This is the fixed, curved jaw of one-handed pruning shears. Datum: pivot axis, y toward the tip; the blade slides on its rear face, z = 0.

- Closed, the blade's edge follows corners (-13.8, 58.4), its tip, (-19, 48.5), (-23, 30), (-14.2, 2), the middle two rounded to 54 and 30 mm. The jaw must hold 20 mm stems and be cut against to its tip.
- Pivot bolt: 8.4 mm square, corner radius 1.5; it must not turn.
- Handle, behind: a stud 8.5 mm across and 3 high at (17.9, -40.7), with an M6 screw through it; another M6 screw at (23.7, -31.1); a wall pressing at (9.5, -25) with 1.5 kN along (0.51, 0.86).
- A lock pin's neck, 4.95 × 8.15 mm and 3.8 tall, slides freely under a plate clamped in front. Its centre moves from 17.5 to 24.5 mm out, at -52°.
- Cutting load: 1.5 kN, 25 mm out.
- Outdoors, wet sap; 200,000 a year, cheaply.

The jaw needs a hard counter edge but no thin one, so chromed C45 does the job for less than stainless steel. It is blanked from plate, its square hole is shaved and its counter edge milled; then it is hardened and ground.

The 4 mm thickness leaves the 3.8 mm lock neck 0.2 mm free under the clamped plate. The slot is 5.1 mm wide, more than the thickness, so it can be pierced. Its 15.3 mm length gives the neck its 7 mm of travel.

The hole over the stud is 8.6 mm and the other 6.4 mm, so the stud and the pressed edge locate the tang and the upper screw only clamps. The square hole has 0.15 mm of play.

The concave edge cradles the stem. From 15 mm out the rear face rises toward the blade, by 0.08 mm at the tip, to keep the edges touching. The front tapers to 2.6 mm at the tip. A relief 0.6 mm deep follows the back.

CAD program (FreeCAD, mm):

```python
"""Hook. The counter jaw, with the bolt's square hole and the lock's slot."""

from math import cos, radians, sin, tan
import FreeCAD as App
import Part
from FreeCAD import Vector

SQUARE = 8.4
SQUARE_R = 1.5
SQUARE_PLAY = 0.15
LOCK_WAY, LOCKED, TRAVEL, SLOT_W = -52, 17.5, 7, 5.1
KEY_RUN = 3.2


def lock(along, across=0, turn=0):
    """A point measured along the lock's slot and across it, turned about the pivot."""
    a = radians(LOCK_WAY + turn)
    return along * cos(a) - across * sin(a), along * sin(a) + across * cos(a)


HOOK_T, RELIEF_DEPTH, TAPER_FROM, HOOK_TIP, TIP_T = 4, 0.6, 41.5, 61, 2.6
SET, SET_FROM = 0.08, 15  # the jaw's face rises toward the blade, so that the edges press on each other
HOOK_TANG = [(1, -20, 108), (15.5, -28.5, 9), (10.5, -42.5, 7), (18, -51, 7), (27, -43.5, 21)]
HOOK_EDGE = [(6.5, 12.5, 19), (-12, 15, 20), (-20.5, 32, 20), (-16.5, 49, 54), (-10.5, 60.5, 1)]  # the counter edge, from throat to tip
HOOK = [(-16.5, 59, 9), (-25.5, 44, 54), (-29.5, 15, 50), (-16.5, -6, 36), *HOOK_TANG, (32.5, -32.5, 14), (24, -7.5, 95), *HOOK_EDGE]
RELIEF = [(-21.5, -5, 0), (-15.5, 13, 32), (-24, 34, 28), (-17.5, 53, 0)]  # the step along the hook's back
SCREWS, SCREW_HOLE = [(23.7, -31.1), (17.9, -40.7)], 6.4
DOWEL_D = 8.5
DOWEL_PLAY = 0.1

BELOW = -1  # cutters start under the hook and end as far above it
THROUGH = Vector(0, 0, HOOK_T - 2 * BELOW)


def outline(corners, z=0):
    """The face within the closed line through corners, each rounded to its radius."""
    points = [Vector(x, y, z) for x, y, _ in corners]
    edges = []
    for i, (_, _, r) in enumerate(corners):
        corner = points[i]
        back = (points[i - 1] - corner).normalize()
        ahead = (points[(i + 1) % len(points)] - corner).normalize()
        half = back.getAngle(ahead) / 2
        start = corner + back * (r / tan(half))
        if i:
            edges.append(Part.makeLine(end, start))
        else:
            first = start
        end = start
        if r:
            middle = corner + (back + ahead).normalize() * (r / sin(half) - r)
            end = corner + ahead * (r / tan(half))
            edges.append(Part.Arc(start, middle, end).toShape())
    edges.append(Part.makeLine(end, first))
    return Part.Face(Part.Wire(edges))


# the ground faces: the set toward the blade, and the thinner tip
profile = [(-HOOK_TIP, 0), (SET_FROM, 0), (HOOK_TIP, -SET), (HOOK_TIP, TIP_T), (TAPER_FROM, HOOK_T), (-HOOK_TIP, HOOK_T)]
ground = Part.Face(
    Part.makePolygon([Vector(-HOOK_TIP, y, z) for y, z in profile + profile[:1]])
).extrude(Vector(2 * HOOK_TIP, 0, 0))

s = (SQUARE + SQUARE_PLAY) / 2
square = outline(
    [(-s, -s, SQUARE_R), (s, -s, SQUARE_R), (s, s, SQUARE_R), (-s, s, SQUARE_R)], BELOW
).extrude(THROUGH)

relief = outline(
    [*RELIEF, (-35, RELIEF[-1][1], 0), (-35, RELIEF[0][1], 0)], HOOK_T - RELIEF_DEPTH
).extrude(Vector(0, 0, RELIEF_DEPTH + 1))

# the lock's slot, with round ends
r = SLOT_W / 2
near = LOCKED + TRAVEL / 2 - (TRAVEL + KEY_RUN) / 2
far = near + TRAVEL + KEY_RUN
a, b, c, d, e, f = [
    Vector(*lock(along, across), BELOW)
    for along, across in [(near, -r), (far, -r), (far + r, 0), (far, r), (near, r), (near - r, 0)]
]
slot = Part.Face(Part.Wire([
    Part.makeLine(a, b),
    Part.Arc(b, c, d).toShape(),
    Part.makeLine(d, e),
    Part.Arc(e, f, a).toShape(),
])).extrude(THROUGH)

hook = outline(HOOK, BELOW).extrude(THROUGH).cut(square).cut(slot)
for (x, y), hole in zip(SCREWS, (SCREW_HOLE, DOWEL_D + DOWEL_PLAY)):
    hook = hook.cut(Part.makeCylinder(hole / 2, THROUGH.z, Vector(x, y, BELOW)))

result = hook.common(ground).cut(relief)
Part.show(result)
```
